Two cassette decks share this chassis behind a stereo's front. x from the centreline, h from the table, z forward; mm. Deck points are taken from x = ±61.
- Panel bosses end at z 25: x ±130, h 64, 128, 170.
- Cassette: back at z 30.7, but at z 29 along the thicker tape edge, which has locating holes of 4.2 at (±14,127.6).
- Reels on 2 mm studs at (±21.25,153.3), motors at (±41.75,153.3), sensors above the right reels.
- Capstans at (24,123.5) in 5 × 3 bushes; flywheels at z -2.9; tilt below 0.05°. Rollers press with 2.5 N.
- One 32 mm motor, 24 right of the centreline at h 74, face at z 3, belts both flywheels.
- Head slides, 2 thick, rise 6 on z 25. Solenoids: screws at (24,72.5) and (24,87.5), seat z 26.5.
- Doors: 4 mm pins at x ±53 to ±57, h 86, z 36; open 26°.
- Latches at (-55,178); cassette switches at h 185.
- 100,000 a year.

Heads, capstans, reels and cassette must agree in position, so one ABS injection moulding holds them all. A steel plate would need separate posts, pads and guides fixed to it.

The plate is 2 mm thick, 276 × 142 mm, with a rim 9 mm deep. Each capstan runs in two bushes 21 mm apart, in a boss behind the plate. The belts pull on the flywheels beyond the rear bushes and would tilt the bosses. Three webs, 1.5 mm thick and 16 mm deep, therefore tie both bosses and the motor's cup into a triangle. The bosses' tilt is estimated at 0.013°, still to be tested. The bushes' play comes on top: bored 2.54 mm for 2.5 mm capstans, with 24 mm between their outer ends, they let a capstan lean by 0.04 / 24, or 0.095°. That misses the 0.05° allowed. Sizing only widens a bore, so before the decks are made, bushes bored under 2.5 mm must replace these and be sized in line, after pressing, to at most 0.01 mm of play: 0.024°, or 0.037° with the bosses' tilt.

Four pads and two pointed pins seat each cassette. Lips guide the head slides, with windows under them so that the mould's core can form the lips without sliding parts. Three pillars seat the door pins and carry the stops, under screw heads.

The part in CadQuery (millimetres):

```python
"""Deck chassis."""

from math import copysign, cos, radians, sin, tan
import cadquery as cq

RIB = 2
PILOT, CLEAR, BOSS = 2.3, 3.4, 6.4  # for 2.9 tapping screws
SMALL_CLEAR = 2.5
DOOR_W = 122
SENSOR_EYE = 8
MOTOR_D = 32
MOTOR_SCREW = 8.5
KNURL_BORE = 1.98  # a knurl on the reel's 2 mm stud bites into it
PIN_D = 4
DECK_X, DECK_FACE, DECK_HALF, DECK_HS = DOOR_W / 2, 25, 138, (46, 188)
DECKS, PILLAR_XS = (-DECK_X, DECK_X), (-DOOR_W, 0, DOOR_W)
DECK_SCREWS = [(x, h) for x in (-130, 130) for h in (64, 128, 170)]
CASSETTE_TALL = 63.8
CASSETTE_T = 8.6
CASSETTE_H, CASSETTE_Z = 118, 35  # it stands tape edge down
HUBS, CAPSTAN = [(-21.25, CASSETTE_H + 35.3), (21.25, CASSETTE_H + 35.3)], (24, CASSETTE_H + 5.5)
LOCATORS = [(-14, CASSETTE_H + 9.6), (14, CASSETTE_H + 9.6)]
CASSETTE_BACK = CASSETTE_Z - CASSETTE_T / 2
CASSETTE_TOP = CASSETTE_H + CASSETTE_TALL
REEL_MODULE = 0.5
REEL_PINION = 12
REEL_WHEEL = 70
REEL_Z = DECK_FACE + 0.5
REEL_MARK_R = 13.5
REEL_DRIVES = [(x + copysign(REEL_MODULE * (REEL_PINION + REEL_WHEEL) / 2, x), h) for x, h in HUBS]
REEL_SENSOR, REEL_SENSOR_Z = (HUBS[1][0], HUBS[1][1] + REEL_MARK_R + SENSOR_EYE), DECK_FACE - 5.8  # stops the deck when the take-up reel stands
CASSETTE_PADS = [(-40, 128), (40, 128), (-REEL_SENSOR[0], REEL_SENSOR[1]), REEL_SENSOR]
FEELER_H = CASSETTE_TOP + 2.9
FEELER_EAR = (6.5, -2.2)
FEELERS = [(x, FEELER_H) for x in (*DECKS, DECK_X - 42)]  # one for each cassette, and one for the tab that allows recording
FEELER_SCREWS = [(x + FEELER_EAR[0], h + FEELER_EAR[1]) for x, h in FEELERS]
CAPSTAN_MOTOR, CUP_Z = (CAPSTAN[0], 74), 3
WEB_T, WEB_Z = 1.5, 7  # webs behind the chassis keep the capstans square against their belts and rollers
HINGE_H, HINGE_Z, DOOR_ANGLE = 86, 36, 26  # low enough for the cassette to swing straight off the capstan
HOLDER_HALF = 53
LUG_HS, LUG_Z, PIVOT_CAP = (112, 118), 30.5, HINGE_Z + PIN_D / 2 + 0.1
STOP_Z = HINGE_Z + (LUG_HS[1] - HINGE_H) * sin(radians(DOOR_ANGLE)) + (LUG_Z - HINGE_Z) * cos(radians(DOOR_ANGLE))
LATCH = (-HOLDER_HALF - 2.25, 178)
LATCH_EAR = -7
COIL_X = 47
HEAD_STROKE = 6
SLIDE_HS = (95.5, 114)
SLIDE_XS = (-44, 30)
TAIL_HALF = 8
TAIL_H = 74
SLIDE_EAR = (3, 8)
SLIDE_EARS = [(x, s, h) for xs, h in ((SLIDE_XS, SLIDE_HS[1] - SLIDE_EAR[1]), ((-TAIL_HALF, TAIL_HALF), TAIL_H)) for x, s in zip(xs, (-1, 1))]  # edge, side, foot
SOLENOID, SOLENOID_Z, PLUNGER_Z, PLUNGER_HALF = (CAPSTAN[0], 80), DECK_FACE + 1.5, 7.9, 25  # it pushes in line with the roller
PLUNGER_FOOT = SOLENOID[1] - HEAD_STROKE - PLUNGER_HALF
SOLENOID_SCREWS = [(SOLENOID[0], SOLENOID[1] + s * 7.5) for s in (-1, 1)]
SLIDE_PEGS = [(0, 62), (0, 90)]
LOOP_ZS = (DECK_FACE + 3.4, SOLENOID_Z + PLUNGER_Z)
PEG_D = 2.4


def block(x0, x1, y0, y1, start, end, draft=0):
    """Rises from z = start to z = end; it narrows on the way by the draft."""
    return (
        cq.Workplane("XY", origin=((x0 + x1) / 2, (y0 + y1) / 2, start))
        .rect(abs(x1 - x0), abs(y1 - y0))
        .extrude(end - start, taper=draft)
    )


def posts(places, d, start, end, draft=0):
    """Round posts, or holes, from z = start to z = end; they narrow on the way by the draft."""
    length, foot, way = abs(end - start), cq.Vector(0, 0, start), cq.Vector(0, 0, end - start)
    if draft:
        post = cq.Solid.makeCone(d / 2, d / 2 - length * tan(radians(draft)), length, foot, way)
    else:
        post = cq.Solid.makeCylinder(d / 2, length, foot, way)
    return cq.Workplane("XY").pushPoints(places).eachpoint(lambda at: post.moved(at))


def turned(profile, x, y):
    """Revolves (radius, z) corners about the axis along z at x, y."""
    return (
        cq.Workplane("XZ", origin=(x, y, 0))
        .polyline(profile)
        .close()
        .revolve(360, (0, 0, 0), (0, 1, 0))
    )


def copies(xs, bodies):
    """All the bodies, repeated at each x."""
    solids = [solid for body in bodies for solid in body.solids().vals()]
    return cq.Workplane("XY").newObject([solid.moved(cq.Location((x, 0, 0))) for x in xs for solid in solids])


def motor_holes(places, start, end):
    screws = [(x, h + s * MOTOR_SCREW) for x, h in places for s in (-1, 1)]
    return posts(places, 6.2, start, end).add(posts(screws, 2.3, start, end))


def on_decks(places):
    return [(deck + x, h) for deck in DECKS for x, h in places]


def guide(x, s, h, reach, over):
    """Lies across the tip of one of the slide's ears, by reach outward and by over at each end."""
    tip = x + s * SLIDE_EAR[0]
    return tip - s * (2.2 + over), tip + s * reach, h - over, h + HEAD_STROKE + 2.5 + over


CHASSIS_PEGS = [(SLIDE_PEGS[0], -1, LOOP_ZS[0] + 0.5)]  # place, way, z of the lip

face, back, (low, high) = DECK_FACE, DECK_FACE - RIB, DECK_HS
chassis = (
    cq.Workplane("XY", origin=(0, (low + high) / 2, face - 9))
    .sketch()
    .rect(2 * DECK_HALF, high - low)
    .vertices()
    .fillet(3)
    .finalize()
    .extrude(9, taper=1)
    .cut(block(-DECK_HALF + RIB, DECK_HALF - RIB, low + RIB, high - RIB, face - 9, back, 1))
)

knots = [cq.Vector(x, h, back) for x, h in (*on_decks([CAPSTAN]), CAPSTAN_MOTOR)]
for a, b in zip(knots, knots[1:] + knots[:1]):
    web = (
        cq.Workplane(cq.Plane(origin=(a + b) * 0.5, xDir=b - a, normal=(0, 0, -1)))
        .rect((b - a).Length, WEB_T)
        .extrude(back - WEB_Z, taper=0.5)
    )
    chassis = chassis.union(web)

chassis = (
    chassis.union(posts([CAPSTAN_MOTOR], MOTOR_D + 6, back, CUP_Z - RIB, 1))
    .cut(posts([CAPSTAN_MOTOR], MOTOR_D + 2, face, CUP_Z, 1))
    .cut(motor_holes([CAPSTAN_MOTOR], CUP_Z, CUP_Z - RIB))
    .cut(motor_holes(on_decks(REEL_DRIVES), face, back))
    .union(posts(on_decks([CAPSTAN]), 9, back, CUP_Z - RIB, 1))
    .cut(posts(on_decks([CAPSTAN]), 4.2, face, CUP_Z - RIB, 0.5))
)
for end, depth in (face, -3), (CUP_Z - RIB, 3):
    chassis = chassis.cut(posts(on_decks([CAPSTAN]), 4.94, end, end + depth))

# what stands on each deck
fittings = [block(*guide(*ear, 2.2, 0), face, face + 3.6, 1) for ear in SLIDE_EARS]
fittings += [
    posts(CASSETTE_PADS, BOSS, face, CASSETTE_BACK - 0.02, 1),
    posts([REEL_SENSOR], BOSS, back, REEL_SENSOR_Z + 1.6),
    posts(HUBS, 5, REEL_Z - 0.05, face - 4.5),
    posts(SOLENOID_SCREWS, 7, back - 0.5, SOLENOID_Z),
]
fittings += [
    turned([(0, face), (2.1, face), (2, face + 4.6), (1.1, face + 7), (0, face + 7)], x, h)
    for x, h in LOCATORS
]
for (x, h), way, lip in CHASSIS_PEGS:  # the lip points away from what hooks on it
    fittings.append(block(x - 1, x + 1, h - way * PEG_D / 2, h + way * 4.1, face, lip + 1.5))
for x0, x1, y1 in (-5.5, 5.5, 0), (-5.5, -4, 10), (4, 5.5, 10):  # the plunger falls on this ledge, between two cheeks
    fittings.append(
        block(SOLENOID[0] + x0, SOLENOID[0] + x1, PLUNGER_FOOT - RIB, PLUNGER_FOOT + y1, face, SOLENOID_Z + PLUNGER_Z - 0.6, 0.5)
    )
fittings += [
    block(COIL_X - 4.5, COIL_X - 2.7, HINGE_H - 4, HINGE_H + 4, face, HINGE_Z, 1),  # keeps the door's spring on its stub
    block(LATCH[0] - 10, LATCH[0] - 4, LATCH[1] + 4.1, LATCH[1] + 5.7, face, face + 2.5),  # keeps the latch square
]

# what is open in each deck
openings = [
    posts([at for at in CASSETTE_PADS if at != REEL_SENSOR], 3, back, CASSETTE_BACK - 1.5),
    posts([REEL_SENSOR], PILOT, REEL_SENSOR_Z, CASSETTE_BACK - 1.2, 0.5),
    posts([(REEL_SENSOR[0], REEL_SENSOR[1] - SENSOR_EYE)], 5, face, back),
    posts(HUBS, KNURL_BORE, REEL_Z, face - 4.5),
]
for (x, h), way, lip in CHASSIS_PEGS:  # open under a peg's lip, so that the mould can form it
    openings.append(block(x - 1.3, x + 1.3, h + way * PEG_D / 2, h + way * 4.4, back, lip))
for ear in SLIDE_EARS:  # open under the lips that guide the head slides, so that the mould can form them
    openings.append(block(*guide(*ear, 0.2, 0.3), back, face + 2.2, 1))

chassis = chassis.union(copies(DECKS, fittings)).cut(copies(DECKS, openings))

# each pillar seats the holders' pins and stops their lugs, under screw heads
pillar = [block(-0.9, 0.9, HINGE_H, LUG_HS[1], face, face + 8, 1)]
for h, top in (-PIN_D / 2 - 1.15, PIVOT_CAP), (0, HINGE_Z - PIN_D / 2 - 0.05), (PIN_D / 2 + 1.15, PIVOT_CAP):
    half = 1 if h else 0.6
    pillar.append(block(-7.6, 7.6, HINGE_H + h - half, HINGE_H + h + half, face, top, 0.5))
pilots = []
for h, top in (HINGE_H, PIVOT_CAP), (LUG_HS[1], STOP_Z):
    pillar.append(posts([(0, h)], BOSS + 0.2, face, top, 0.5))
    pilots.append(posts([(0, h)], PILOT, top, face, 0.5))

chassis = (
    chassis.union(copies(PILLAR_XS, pillar))
    .cut(copies(PILLAR_XS, pilots))
    .cut(posts(DECK_SCREWS + on_decks(SOLENOID_SCREWS), CLEAR, SOLENOID_Z, back - 0.5))
    .cut(posts(on_decks([(LATCH[0] + LATCH_EAR, LATCH[1])]) + FEELER_SCREWS, SMALL_CLEAR, face, back))
)

result = chassis
```
